A pneumatic gripper has two of these; each swings 90 degrees outwards and carries the user's finger. Datum: pivot axis at mid-width, jaw closed, x outward, z to the tip.
- Pivot: 5.99 mm ground pin, between walls 14.50 mm apart.
- Drive: a roller, Ø6.99 x 9.2, at x -9.6, z -17.5, in a fork 9.6 mm wide that reaches from its web at x -23.1 out to x -5.6. It rises 24 mm along z for the full swing.
- Closed, the roller must travel at least 50 mm per radian of jaw. Its force reaches 1.75 kN.
- Play when closed: 0.1 degrees at most.
- A 10 mm rod at x -27.6 rises with the roller, its top 4 mm below the roller's centre.
- Floor at z -9 from x 4.2 out to x 9.6, where the housing ends; z -23 inwards of x 4.2.
- Finger on the outer face, above z 22: two M6, 16.4 mm apart, with 9 mm sleeves.
- Above z 22, no further in than x -5.
- 3,000 a year.

The roller needs hard flanks and the finger threads need a soft, tough post. 16MnCr5 gives both: the jaw is milled, case-hardened only below the threads, then ground on flanks, slot and pivot bore.

A straight slot 21.5 degrees off the z axis gives 54 mm of roller travel per radian when closed. It is 7.00 mm wide, so the roller has 0.01 mm. It ends in a 7.2 mm round, where the grinding wheel runs out; the roller turns back 1.0 mm short of its bottom.

The slotted lobe is 9 mm thick, to enter the fork. The outer prong ends 22 mm from the pivot and the inner one 22.5 mm, because the outer tip swings past the rod.

The heel's 8.6 mm radius clears the floor by 0.4 mm. The post is 12.3 mm thick.

At 1.75 kN the inner prong's root, 4.4 x 9 mm, sees about 700 MPa. This is the jaw's weak spot and has to be proved by test.

The part in CadQuery (millimetres):

```python
"""Jaw."""

from math import acos, cos, degrees, radians, sin, sqrt
import cadquery as cq

EDGE = 0.3  # broken edges and lead-ins
MOUTH = 0.15  # chamfer at tapped holes
RUN = 0.03  # play of running and slip fits; the housing's sizes hold after anodising
MATCHED = 0.01  # play of a jaw's pivot, roller bore and slot: ground to IT6, sorted by size and paired to 0.005 to 0.011
GUIDE_W = 14.5
PIVOT_D = 6
SEAT_D, SEAT_DEPTH = 9, 2.1
JAW_W = GUIDE_W - 2 * RUN
POST_IN, POST_OUT, POST_FOOT, POST_TOP = -2.6, 9.7, 19.6, 50.8
HEEL_R, BLEND_R = 8.6, 3.5
FINGER_Z, FINGER_TAP_D = (27, 43.4), 6  # M6 threads with sleeve seats for the user's fingers
DRIVE_ARM, DRIVE_DROP = 9.6, 17.5  # the roller of a closed jaw lies so far inside and below the pivot
SLOT_ANGLE, SLOT_W = 21.5, 7  # the angle is off the piston's axis
SLOT_END, SLOT_MOUTH = 8.4, 21.3  # along the slot: centre of its round end, start of its lead-in
SLOT_END_D = 7.2  # wider than the slot, so that the grinding wheel runs out; the roller turns back 1.0 short of its bottom
LOBE_W, LOBE_R, HUB_R, ROOT_R = 9, 22.5, 4.6, 0.5
OUTER_PRONG_R = 22  # the outer prong ends short of the lobe's rim, since its tip swings past the piston rod
PRONG_TIP = 3.4
HEEL_END, FLANK_END = -68, -60  # angles on the heel where the outer prong leaves it and the full width ends
LOBE_KNEE, LOBE_ROOT = (-11.5, 0.5), 12
SLOT_OFFSET = DRIVE_ARM * cos(radians(SLOT_ANGLE)) - DRIVE_DROP * sin(radians(SLOT_ANGLE))
PIVOT_PIN_D = PIVOT_D - 0.01  # 6 g6: it stands still in the housing's H7 bores
JAW_BORE = PIVOT_PIN_D + MATCHED  # 6 JS6, ground: each jaw is paired with its pin


def polar(r, angle):
    return r * cos(radians(angle)), r * sin(radians(angle))


def in_slot(along, across):
    """A point of the jaw, from its distance along the slot and across it, toward the piston's axis."""
    s, c = sin(radians(SLOT_ANGLE)), cos(radians(SLOT_ANGLE))
    return -along * s - (SLOT_OFFSET + across) * c, -along * c + (SLOT_OFFSET + across) * s


def on_lobe_rim(across):
    rim = LOBE_R if across > 0 else OUTER_PRONG_R
    return in_slot(sqrt(rim**2 - (SLOT_OFFSET + across) ** 2), across)


def jaw_profile(width):
    """Post, heel and slotted lobe, seen along the pivot, centred on the jaw's middle plane."""
    step = POST_OUT - HEEL_R
    blend_foot = POST_FOOT - sqrt(BLEND_R**2 - (BLEND_R - step) ** 2)
    half = SLOT_W / 2
    flank_end = SLOT_END + sqrt(SLOT_END_D**2 - SLOT_W**2) / 2
    lead_in = (
        cq.Workplane("XZ", origin=(0, width, 0))
        .polyline([
            in_slot(SLOT_MOUTH, half),
            in_slot(SLOT_MOUTH + 2, half + 2),
            in_slot(SLOT_MOUTH + 2, -half - 2),
            in_slot(SLOT_MOUTH, -half),
        ])
        .close()
        .extrude(2 * width)
    )
    profile = (
        cq.Workplane("XZ", origin=(0, width / 2, 0))
        .moveTo(*on_lobe_rim(half + PRONG_TIP))
        .lineTo(*LOBE_KNEE)
        .lineTo(POST_IN, LOBE_ROOT)
        .lineTo(POST_IN, POST_TOP)
        .lineTo(POST_OUT, POST_TOP)
        .lineTo(POST_OUT, POST_FOOT)
        .radiusArc((HEEL_R, blend_foot), -BLEND_R)
        .lineTo(HEEL_R, 0)
        .radiusArc(polar(HEEL_R, HEEL_END), HEEL_R)
        .lineTo(*on_lobe_rim(-half - PRONG_TIP))
        .radiusArc(on_lobe_rim(-half), OUTER_PRONG_R)
        .lineTo(*in_slot(flank_end, -half))
        .threePointArc(in_slot(SLOT_END - SLOT_END_D / 2, 0), in_slot(flank_end, half))
        .lineTo(*on_lobe_rim(half))
        .radiusArc(on_lobe_rim(half + PRONG_TIP), LOBE_R)
        .close()
        .extrude(width)
        .cut(lead_in)
    )
    for (x, z), radius in (((POST_IN, LOBE_ROOT), BLEND_R), (polar(HEEL_R, HEEL_END), BLEND_R), (LOBE_KNEE, HUB_R)):
        profile = profile.edges(cq.selectors.NearestToPointSelector((x, 0, z))).fillet(radius)
    return profile


def lobe_relief(y, depth):
    """Where the jaw is thinned to run inside the driver's fork, from y toward -Y."""
    touch = FLANK_END - degrees(acos(HUB_R / HEEL_R))
    start, along = polar(HUB_R, touch), polar(2 * HEEL_R, touch + 90)
    far = (start[0] + along[0], start[1] + along[1])
    edge = -LOBE_R - 2
    return (
        cq.Workplane("XZ", origin=(0, y, 0))
        .moveTo(*start)
        .lineTo(*far)
        .lineTo(far[0], edge)
        .lineTo(edge, edge)
        .lineTo(edge, POST_FOOT)
        .lineTo(-HUB_R, POST_FOOT)
        .lineTo(-HUB_R, 0)
        .radiusArc(start, -HUB_R)
        .close()
        .extrude(depth)
    )


def jaw_flank():
    """The part of the profile that has the jaw's full width and runs between the guide walls."""
    return jaw_profile(JAW_W).cut(lobe_relief(JAW_W, 2 * JAW_W))


relief = lobe_relief(-LOBE_W / 2, JAW_W).faces(">Y").edges().fillet(ROOT_R)

jaw = (
    jaw_flank()
    .faces("<Y or >Y").edges().chamfer(EDGE)
    .union(jaw_profile(LOBE_W + 4 * ROOT_R))
    .cut(relief)
    .cut(relief.mirror("XZ"))
)

for side in (-1, 1):
    plane = cq.Plane(origin=(0, side * JAW_W / 2, 0), xDir=(1, 0, 0), normal=(0, side, 0))
    jaw = jaw.copyWorkplane(cq.Workplane(plane)).pushPoints([(0, 0)]).cskHole(JAW_BORE, JAW_BORE + 2 * EDGE, 90, JAW_W / 2)

fingers = [(0, z) for z in FINGER_Z]
jaw = (
    jaw.copyWorkplane(cq.Workplane("YZ", origin=(POST_OUT, 0, 0)))
    .pushPoints(fingers)
    .hole(SEAT_D, SEAT_DEPTH)
    .faces(">X").edges("%CIRCLE").chamfer(EDGE)
)
for x, side in ((POST_OUT - SEAT_DEPTH, 1), (POST_IN, -1)):
    plane = cq.Plane(origin=(x, 0, 0), xDir=(0, side, 0), normal=(side, 0, 0))
    jaw = (
        jaw.copyWorkplane(cq.Workplane(plane))
        .pushPoints(fingers)
        .cskHole(FINGER_TAP_D, FINGER_TAP_D + 2 * MOUTH, 90, (POST_OUT - POST_IN) / 2)
    )

result = jaw
```
